Please design the bed of a linear module, 800 a year. Datum: middle of the underside; x along, y across, z up.

- Machine pad: 135 wide; M5 screws at y ±52, x −615 to 385 every 200, and 602.
- Two guide rails, 15 × 1200, from x −628: y ±38.5, feet at z 22.5, 20 M4 each at 60 pitch, the first 25 in. Blocks pass 4.5 above the feet.
- Rack, 15 × 15 × 1100, from x −473: back at y −25, underside z 7; eight M4 at 150 pitch, the first 25 in, and a 4 mm dowel midway, all at y −18. Thrust 1030 N.
- Pinion, 34 diameter, at y 5, down to z 6.
- End stops: M6 at x ±645.5, y ±38.5, each pulled with 9.5 kN.
- End covers: M3 at y ±63, z 38.5 and y ±61.5, z 6.
- On the +y side: M3 for sensors at z 24, x −554, 463 and 489, each ±9.5; M3 for connector clips at z 18, x −603, 414 and 538; M4 for a socket bracket at z 17, x 144, 160 and 198.

The carriage passes at z 46.5. Dry hall, some dust.

The same section serves the whole length, so the base is an extrusion in 6063-T6, sawn to 1320 mm. The underside and the seats for rails and rack are then milled, because they need accuracy.

Each rail lies against a shoulder 2.7 mm high, which leaves 1.8 mm under the blocks. The rack has a shoulder too, so both are placed by pushing them home. The channel is 62 mm wide with its floor at z 5, 1 mm below the pinion. A shallow gutter under the rack's teeth catches grease.

Two hollow chambers run under the rails. They save metal and still leave 12 mm of thread for the stops' M6 screws, and the drills run out into them. The pad screws' heads are sunk below the ledges beside the rails. The walls rise to z 45, 1.5 mm under the carriage, and the one at +y carries the sensors' threads.

CAD program (CadQuery, mm):

```python
"""Base."""

import cadquery as cq

PITCH = {2: 0.4, 2.5: 0.45, 3: 0.5, 4: 0.7, 5: 0.8, 6: 1.0}
CLEAR = {2: 2.4, 3: 3.4, 4: 4.5, 5: 5.5, 6: 6.6}
CBORE = {4: 8, 5: 9.5}
BASE_L, BASE_W, BASE_H = 1320, 135, 45
FLOOR_Z, CHANNEL_W, CHANNEL_R = 5, 62, 10
SEAT_Z, LEDGE_Z = 22.5, 21
SHOULDER_W, SHOULDER_H = 3, 2.7  # the datum shoulder of a size 15 rail
WALL_Y, LIP_Y, LIP_Z = 59, 58, 41
TOP_CHAMFER, FOOT_CHAMFER = 3, 3.5
TRIM_Z, TRIM_DEPTH = 13, 0.6
TSLOT_Z, TSLOT_MOUTH, TSLOT_W, TSLOT_LIP, TSLOT_DEPTH = 31, 3.4, 5.8, 1.8, 5
CHAMBER_Y, CHAMBER_Z, CHAMBER_W, CHAMBER_H = 40.5, 6.5, 14, 8
MOUNT_Y, MOUNT_PITCH, MOUNT_FIRST, MOUNT_LAST, MOUNT_SINK = 52, 200, -615, 602, 5.5
MOUNT_X = [MOUNT_FIRST + i * MOUNT_PITCH for i in range(6)] + [MOUNT_LAST]
RAIL_W = 15
RAIL_Y = 38.5
RAIL_X0 = -628
RAIL_PITCH = 60
RAIL_END = 25
RAIL_HOLES = 20
RAIL_SCREW_X = [RAIL_X0 + RAIL_END + i * RAIL_PITCH for i in range(RAIL_HOLES)]
SHOULDER_Y, SHOULDER_Z = RAIL_Y + RAIL_W / 2, SEAT_Z + SHOULDER_H
RACK_X0 = -473
RACK_BACK_Y = -25
RACK_Z = 7
RACK_HOLES = 8
RACK_PITCH = 150
RACK_END = 25
RACK_HOLE_Y = 7
RACK_HOLE_X = [RACK_END + i * RACK_PITCH for i in range(RACK_HOLES)]
RACK_DOWEL_X = (RACK_HOLE_X[0] + RACK_HOLE_X[-1]) / 2
DOWEL_D, DOWEL_L, DOWEL_SEAT_D = 4, 10, 3.98  # ISO 2338 m6
RACK_SEAT_W, RACK_SHOULDER_Z = 11, 10
GUTTER_X0, GUTTER_X1, GUTTER_W, GUTTER_Z = -490, 636, 6, 4.5
GUTTER_Y = RACK_BACK_Y + RACK_SEAT_W + GUTTER_W / 2
STOP_X = 640
STOP_SCREW_X = 5.5
CAP_SCREWS = ((63, 38.5), (61.5, 6))
SENSOR_X, SENSOR_Z, SENSOR_HOLES = (-554, 463, 489), 24, 19
LEAD_WAYS = (-1, -1, 1)
LEAD_L = 35
M8_BODY_L = 28
CLIP_SCREW_Z = 18
CLIP_X = [x + way * (LEAD_L + M8_BODY_L / 2) for x, way in zip(SENSOR_X, LEAD_WAYS)]
PANEL_X = 220
PANEL_HOLES_X, PANEL_HOLE_Z, PANEL_THREAD, EARTH_X = (-22, -76), 17, 9.5, -60


def outline(corners):
    """A face through corners (u, v) or (u, v, radius)."""
    points = [c[:2] for c in corners]
    face = cq.Sketch().polygon(points + points[:1])
    for u, v, *radius in corners:
        if radius:
            face = face.reset().vertices(cq.selectors.NearestToPointSelector((u, v, 0))).fillet(radius[0])
    return face.reset()


def both_sides(half):
    """The corners of a symmetric outline, from those of its right half, bottom to top."""
    return half + [(-u, *rest) for u, *rest in reversed(half)]


def core_d(d):
    return round(d - PITCH[d], 2)


def core_depth(d, depth):
    return depth + 3 * PITCH[d]


def tap_holes(body, plane, points, d, depth):
    """Blind threads under a plane, with the run-out of their core drill."""
    return (
        body.copyWorkplane(cq.Workplane(plane))
        .pushPoints(points)
        .cboreHole(core_d(d), d, depth, core_depth(d, depth))
    )


def base_corners():
    """The base across its length."""
    side = BASE_W / 2
    lip, back = side - TSLOT_LIP, side - TSLOT_DEPTH
    seat = [(SHOULDER_Y + SHOULDER_W, LEDGE_Z, 0.5), (SHOULDER_Y + SHOULDER_W, SHOULDER_Z), (SHOULDER_Y, SHOULDER_Z),
            (SHOULDER_Y, SEAT_Z), (CHANNEL_W / 2, SEAT_Z)]
    rack_ledge = [(RACK_BACK_Y + RACK_SEAT_W, FLOOR_Z), (RACK_BACK_Y + RACK_SEAT_W, RACK_Z), (RACK_BACK_Y, RACK_Z),
                  (RACK_BACK_Y, RACK_SHOULDER_Z), (-CHANNEL_W / 2, RACK_SHOULDER_Z, 3)]
    half = [(side - FOOT_CHAMFER, 0), (side, FOOT_CHAMFER),
            (side, TRIM_Z - TRIM_DEPTH), (side - TRIM_DEPTH, TRIM_Z), (side, TRIM_Z + TRIM_DEPTH),
            (side, TSLOT_Z - TSLOT_MOUTH / 2), (lip, TSLOT_Z - TSLOT_MOUTH / 2), (lip, TSLOT_Z - TSLOT_W / 2),
            (back, TSLOT_Z - TSLOT_W / 2, 0.5), (back, TSLOT_Z + TSLOT_W / 2, 0.5),
            (lip, TSLOT_Z + TSLOT_W / 2), (lip, TSLOT_Z + TSLOT_MOUTH / 2), (side, TSLOT_Z + TSLOT_MOUTH / 2),
            (side, BASE_H - TOP_CHAMFER, 2), (side - TOP_CHAMFER, BASE_H, 2), (LIP_Y, BASE_H, 0.5), (LIP_Y, LIP_Z),
            (WALL_Y, LIP_Z - (WALL_Y - LIP_Y)), (WALL_Y, LEDGE_Z, 0.5), *seat]
    return half + [(CHANNEL_W / 2, FLOOR_Z, CHANNEL_R)] + rack_ledge + both_sides(half)[len(half):]


def base_chambers():
    return (
        cq.Workplane("YZ")
        .pushPoints([(side * CHAMBER_Y, CHAMBER_Z) for side in (-1, 1)])
        .rect(CHAMBER_W, CHAMBER_H)
        .extrude(BASE_L / 2, both=True)
        .edges("|X")
        .fillet(2)
    )


def gutter():
    """It runs under the rack's teeth, and catches their grease."""
    return (
        cq.Workplane("XY", origin=((GUTTER_X0 + GUTTER_X1) / 2, GUTTER_Y, GUTTER_Z))
        .slot2D(GUTTER_X1 - GUTTER_X0, GUTTER_W)
        .extrude(FLOOR_Z - GUTTER_Z)
    )


def level(z):
    return cq.Workplane("XY", origin=(0, 0, z))


RAIL_SCREWS = [(x, side * RAIL_Y) for side in (-1, 1) for x in RAIL_SCREW_X]
STOP_SCREWS = [(end * (STOP_X + STOP_SCREW_X), side * RAIL_Y) for end in (-1, 1) for side in (-1, 1)]
RACK_SCREWS = [(RACK_X0 + x, RACK_BACK_Y + RACK_HOLE_Y) for x in RACK_HOLE_X]
RACK_DOWEL = (RACK_X0 + RACK_DOWEL_X, RACK_BACK_Y + RACK_HOLE_Y)
MOUNT_HOLES = [(x, side * MOUNT_Y) for side in (-1, 1) for x in MOUNT_X]
SENSOR_SCREW_X = [x + side * SENSOR_HOLES / 2 for x in SENSOR_X for side in (-1, 1)]
CAP_PORTS = [(side * y, z) for y, z in CAP_SCREWS for side in (-1, 1)]
CHAMBER_ROOF = SEAT_Z - CHAMBER_Z - CHAMBER_H / 2
M3_THREAD = 7

base = (
    cq.Workplane("YZ")
    .placeSketch(outline(base_corners()))
    .extrude(BASE_L / 2, both=True)
    .cut(base_chambers())
    .cut(gutter())
)

# The threads for rails and stop blocks run out into the chambers
base = base.copyWorkplane(level(SEAT_Z)).pushPoints(RAIL_SCREWS).hole(4, CHAMBER_ROOF + 1)
base = base.copyWorkplane(level(SEAT_Z)).pushPoints(STOP_SCREWS).hole(6, CHAMBER_ROOF + 1)
base = base.copyWorkplane(level(RACK_Z)).pushPoints(RACK_SCREWS).hole(4, RACK_Z)

# The dowel is pressed onto a step, so that the rack shuts it in; a punch reaches it from below
base = (
    base.copyWorkplane(level(RACK_Z))
    .pushPoints([RACK_DOWEL])
    .cskHole(DOWEL_SEAT_D, DOWEL_SEAT_D + 2 * 0.3, 90, DOWEL_L / 2)
)
base = base.copyWorkplane(level(RACK_Z)).pushPoints([RACK_DOWEL]).hole(DOWEL_D - 0.2, RACK_Z)

base = (
    base.copyWorkplane(level(SHOULDER_Z))
    .pushPoints(MOUNT_HOLES)
    .cboreHole(CLEAR[5], CBORE[5], SHOULDER_Z - LEDGE_Z + MOUNT_SINK, SHOULDER_Z)
)

# Points on the side face are (z, x)
side_face = cq.Plane(origin=(0, BASE_W / 2, 0), xDir=(0, 0, 1), normal=(0, 1, 0))
base = (
    base.copyWorkplane(cq.Workplane(side_face))
    .pushPoints([(SENSOR_Z, x) for x in SENSOR_SCREW_X])
    .hole(3, BASE_W / 2 - WALL_Y)
)
base = tap_holes(base, side_face, [(PANEL_HOLE_Z, PANEL_X + x) for x in (*PANEL_HOLES_X, EARTH_X)], 4, PANEL_THREAD)
base = tap_holes(base, side_face, [(CLIP_SCREW_Z, x) for x in CLIP_X], 3, M3_THREAD)

for end in (-1, 1):
    end_face = cq.Plane(origin=(end * BASE_L / 2, 0, 0), xDir=(0, end, 0), normal=(end, 0, 0))
    base = tap_holes(base, end_face, CAP_PORTS, 3, M3_THREAD)

result = base
```
